Two small solenoid valves, one above the other, have to be held to the floor of a portable pump unit. Datum: x = 0 the valves' side face, y = 0 their middle, z = 0 the top of the floor's bosses.

Each valve weighs 22 g and has two M2 threads, 3.5 mm deep, in that face at y = ±4. The lower pair is at z = 6.3, the upper at z = 22.3. The floor has two bosses for 2.9 mm tapping screws with 5.5 mm heads at x = -5.1, y = ±8, and between them a locating pin, 1.9 mm in diameter.

On the negative x side a motor leaves 9.4 mm at mid-height, and more lower down. The valves are fixed outside the unit, and the set is lowered in and screwed down from above. Load: the valves' weight and soft tubes' pull. Annual quantity: 30,000.

Two faces at right angles and a light load make this a bent strip. At 30,000 a year a progressive die pierces, bends and parts it in one run. Galvanised sheet needs no finish afterwards.

The upright leg is 24 mm wide and 26.8 mm high and lies flat against both valves. It has four 2.4 mm holes for M2 screws. The sheet is 0.91 mm thick, so an M2 x 3 screw still has 2 mm of thread in the valve.

The foot turns away from the valves, so its screws can be driven from above. It is 9 mm long, with two 3.3 mm holes and a 2.2 mm hole that finds the pin as the set is lowered. The bend has an inner radius equal to the sheet's thickness. That leaves the 5.5 mm screw heads about 0.5 mm clear of the curve, so they sit flat.

The part in CadQuery (millimetres):

```python
"""Valve bracket, drawn where it stands in the unit: the brief's datum lies at x = -6.5, y = -17, z = 11.7 here."""

import cadquery as cq

FIT = 0.1
AIR_Z = 32
AIR_LOW = 16
PUMP_BACK = 47
PUMP_CASE = 24
PUMP_FRONT = PUMP_BACK - PUMP_CASE
PUMP_TUBE_L = 22.5
LINK_GAP = 0.25
COIL, SOLENOID_HEAD = (13, 20, 15), 7
SOLENOID_Y = PUMP_FRONT - PUMP_TUBE_L - 2 * LINK_GAP
COIL_Y = SOLENOID_Y - SOLENOID_HEAD - COIL[1] / 2
BRACKET_T, BRACKET_L, BRACKET_Z, BRACKET_FOOT = 0.91, 24, 11.7, 9
COIL_SCREWS = [(COIL_Y + y, z) for z in (AIR_LOW + 2, AIR_Z + 2) for y in (-4, 4)]
BRACKET_SCREWS, BRACKET_DOWEL, DOWEL_D = [(-11.6, COIL_Y + y) for y in (-8, 8)], (-11.6, COIL_Y), 2
BRACKET_TOP = AIR_Z + 6.5
BRACKET_HOLE, COIL_HOLE, DOWEL_HOLE = 3.3, 2.4, DOWEL_D + 2 * FIT

face, t = -COIL[0] / 2, BRACKET_T
bracket = (
    cq.Workplane("XZ", origin=(0, COIL_Y, 0))
    .polyline([(face - BRACKET_FOOT, BRACKET_Z), (face, BRACKET_Z), (face, BRACKET_TOP), (face - t, BRACKET_TOP),
               (face - t, BRACKET_Z + t), (face - BRACKET_FOOT, BRACKET_Z + t)])
    .close()
    .extrude(BRACKET_L / 2, both=True)
)
bracket = bracket.edges(cq.selectors.NearestToPointSelector((face - t, COIL_Y, BRACKET_Z + t))).fillet(t)
bracket = bracket.edges(cq.selectors.NearestToPointSelector((face, COIL_Y, BRACKET_Z))).fillet(2 * t)
bracket = (
    bracket
    .copyWorkplane(cq.Workplane("XY", origin=(0, 0, BRACKET_TOP)))
    .pushPoints(BRACKET_SCREWS)
    .hole(BRACKET_HOLE)
    .pushPoints([BRACKET_DOWEL])
    .hole(DOWEL_HOLE)
    .copyWorkplane(cq.Workplane("YZ"))
    .pushPoints(COIL_SCREWS)
    .hole(COIL_HOLE)
)

result = bracket
```
